Below the lowest plug-in unit of a switchboard column there is an opening in the front that needs a closing plate. It must let cooling air in. Quantity: 200 a year.

Datum: the middle of the 575 wide bay, the floor, and the frame's front plane. The plate lies on that plane, between z 25 and the unit's front, which begins at z 216. Doors adjoin at both sides; leave 3 mm to the bay's edges. Posts 40 wide back it at each side, the frame's rim up to z 45, and a shelf's lip from z 202.

A hollow ventilation strip, 548 wide, covers z 25 to 68 in front and holds the plate. Its two screws have shoulders 8 across, at x ±240, z 35.5, and nothing else may hold the plate. The shoulders end on the frame, and leave 2 mm between it and the strip's rear edge. The strip's slots have 36 cm² of free area, which the plate must not throttle. Above the strip it may stand 20 forward. Expect knocks from shoes.

The plate is held only along its foot, so the field above the strip has to stay flat by itself. It is 2 mm DC01, punched, with an embossed rib of 356 x 28 that stands 3 forward at z 130, in the free field. The rib stiffens the sheet across the bay without folded edges, which would keep the plate off the posts. Knocks push it against posts, rim and shelf lip.

The outline is 569 x 189. That leaves the 3 mm at the sides and 2 mm below the unit's front.

Air passes through four openings, 104 x 17, between z 47 and 64: above the frame's rim, which would block them, and hidden behind the strip. They give 4 x 104 x 17 = 7,070 mm², about twice the strip's 36 cm².

Two 8.5 mm holes let the screws' shoulders through, so that the screws tighten on the frame and the strip holds the plate. The finish is powder coat.

The model, in OpenSCAD:

```openscad
// Low blank.

$fn = 96;

CELL_BAY = 575;
THICK = 2;
SHOULDER_CLEAR = 8.5;
RIM = 45;  // height of the base frame
GAP = 3;
DOOR_LOW = 25;
DRAWER_SEAM = 215;  // the lowest one
RIB = [356, 28, 3];  // embossed: length, width and height
RIB_RADIUS = 8;
RIB_Z = 105;
VENT_Z = [DOOR_LOW, 68];
VENT_SCREW_X = 240;
VENT_SCREW_Z = 35.5;

low = DOOR_LOW;
high = DRAWER_SEAM - 1;
air = [RIM + 2, VENT_Z[1] - 4];
eps = 0.01;

module rounded(size, r) {
    offset(r = r) square([size[0] - 2 * r, size[1] - 2 * r], center = true);
}

// Front plate with its vents and screw holes, drawn as seen from the front.
module plate() {
    difference() {
        translate([0, (high - low) / 2])
            rounded([CELL_BAY - 2 * GAP, high - low], 2);
        for (k = [0:3])
            translate([(k - 1.5) * 114, (air[0] + air[1]) / 2 - low])
                rounded([104, air[1] - air[0]], 2);
        for (x = [-VENT_SCREW_X, VENT_SCREW_X])
            translate([x, VENT_SCREW_Z - low])
                circle(d = SHOULDER_CLEAR);
    }
}

// Sides slope at 45 degrees; the root reaches eps below z = 0.
module rib() {
    hull()
        for (x = [-1, 1], y = [-1, 1])
            translate([x * (RIB[0] / 2 - RIB_RADIUS), y * (RIB[1] / 2 - RIB_RADIUS), 0]) {
                cylinder(h = RIB[2], r1 = RIB_RADIUS, r2 = RIB_RADIUS - RIB[2]);
                translate([0, 0, -eps]) cylinder(h = eps, r = RIB_RADIUS);
            }
}

// The back of the plate lies at y = 0, its face at y = -THICK.
// z = 0 is the plate's foot, 25 above the floor.
rotate([90, 0, 0])
    difference() {
        union() {
            linear_extrude(THICK) plate();
            translate([0, RIB_Z, THICK]) rib();
        }
        translate([0, RIB_Z, 0]) rib();
    }
```
